Two battery packs lie strapped on a drone's metal tray and must not creep or rub. A pad goes between them. Datum: centre of the tray.

- Tray: 220 × 270 mm, with eight lightening windows, 56 × 44 mm, at x = ±36 and y = ±28 and ±84.
- Packs: 70 × 190 mm each, long edges rounded by 4 mm, 1.45 kg, centred at x = ±36.
- A cell monitor, 32 × 24 mm, is stuck down at (86, −109).
- Four hexagonal posts, 5.5 mm across flats, meet the tray at (±104.8, ±59.6).
- A strap 30 mm wide passes through tray slots, 3 × 32 mm, at (±72.5, 0).
- Two more straps wrap round the tray's ends and rise steeply from its edge.
- The hub above leaves 2 mm of height for the pad.
- The packs press down with 175 N in a hard landing.
- Rain is possible. 10 a year.

Grip is the job here, since the pressure is tiny. The packs bear only on the metal round the windows, about 6600 mm² under their flat undersides, so 175 N gives about 0.026 MPa. Closed-cell EVA foam sheet 1.5 mm thick is enough, soaks up hardly any rain and stays within the 2 mm of height.

The pad is 204 × 254 mm, which leaves an 8 mm rim of bare tray all round. The end straps rise from the tray's edge and so miss the foam. The width still reaches the outer edge of the cell monitor at x = 102.

The two strap slots repeat those in the tray. At the posts, 10 mm circles cut shallow notches into the long edges, so the foam is not trapped under a post and the tray still seats on metal.

I leave the foam whole over the tray's windows, so the packs lie on an unbroken surface. A laser cuts the outline straight from the drawing, and the pad is glued down.

The model, in build123d:

```python
"""Tray pad. The places of the tray's posts follow from the forks, the hinge brackets on which the drone's arms fold."""

import math
from build123d import *

ARM_ANGLES = (30, 90, 150, 210, 270, 330)
FOLDING = (0, 2, 3, 5)
ROOT_R, FOLD = 112, 60
FOLD_WAYS = (1, -1, 1, -1)  # 1: anticlockwise from above; the fork points halfway between spread and folded
FOOT_SCREW = (7, 5)
TRAY_W = 220
TRAY_L = 270
TRAY_CORNER = 16
TRAY_PAD_T = 1.5
TRAY_RIM = 8
PACK, PACK_X = (70, 190, 53), 36
STRAP_SLOT = (3, 32)  # for a third strap, across both packs


def polar(radius, angle):
    return radius * math.cos(math.radians(angle)), radius * math.sin(math.radians(angle))


def on_arm(i, x, y):
    """A place given along and across arm i, in the hub's plan."""
    c, s = polar(1, ARM_ANGLES[i])
    return x * c - y * s, x * s + y * c


def on_fork(k, x, y):
    """A place given along and across the fork of the k-th folding arm, in the hub's plan."""
    c, s = polar(1, FOLD_WAYS[k] * FOLD / 2)
    return on_arm(FOLDING[k], ROOT_R + x * c - y * s, x * s + y * c)


POST_HOLES = [on_fork(k, FOOT_SCREW[0], -way * FOOT_SCREW[1]) for k, way in enumerate(FOLD_WAYS)]  # the four tray posts, each screwed into the foot of a fork
PACK_SIDE = PACK_X + PACK[0] / 2


def holes(places, d):
    with Locations(*places):
        Circle(d / 2, mode=Mode.SUBTRACT)


def strap_slots():
    with BuildSketch(mode=Mode.PRIVATE) as slots:
        with GridLocations(2 * PACK_SIDE + STRAP_SLOT[0], 0, 2, 1):
            RectangleRounded(*STRAP_SLOT, 1)
    return slots.sketch


with BuildPart() as part:
    with BuildSketch():
        RectangleRounded(TRAY_W - 2 * TRAY_RIM, TRAY_L - 2 * TRAY_RIM, TRAY_CORNER - TRAY_RIM)
        holes(POST_HOLES, 10)
        add(strap_slots(), mode=Mode.SUBTRACT)
    extrude(amount=TRAY_PAD_T)

result = part.part
```
